A 3.3 g pouch cell lies in a box under a quadcopter's circuit board. Something must keep it from rattling.

- Gap between the board's underside and the insulated face of the cell: 2.1 mm.
- Datum: the board's centre, x forward, y left. The cell's flat face spans x = ±8 and y = -6.8 to 9.
- Three cell leads are soldered to the board at y = -3.2, at x = -2.2, 0 and 2.2. Keep clear of them.
- During assembly the craft lies upside down, and the cell must stay where it is put until the box closes over it.
- In use: vibration from four motors, falls of 1 m, and a cell that slowly swells.
- Pressure on the pouch must stay low and spread out.
- Yearly need: 200,000, placed by hand.

A gap that shrinks as the cell swells calls for a spring that is soft over a long stroke. Foam does that, where a moulded rib would press on one line of the pouch.

The pad is double-sided foam tape, 3 mm thick. In the 2.1 mm gap it is squeezed by about 29 %, enough to hold the cell against the floor of its box and still give as the pouch grows. The adhesive on both faces holds the cell in place while the craft lies open on the bench.

At 8 x 9 mm it spreads its push over 72 mm². Centred at y = 3, it ends at y = -1.5, which leaves 1.7 mm to the centres of the soldered leads. Die cutting gives the blank in one stroke; its corners are rounded to 0.8 mm.

The model, in CadQuery:

```python
"""Cell pad, drawn unsqueezed. Origin in the middle of the face on the cell, z toward the board; the board's centre is at x = 0, y = -3."""

import cadquery as cq

PAD_Z, PAD_R = 3, 0.8
CELL_PAD = (8, 9)
size = CELL_PAD
corner = PAD_R
thick = PAD_Z

result = (
    cq.Workplane("XY")
    .rect(*size)
    .extrude(thick)
    .edges("|Z")
    .fillet(corner)
)
```
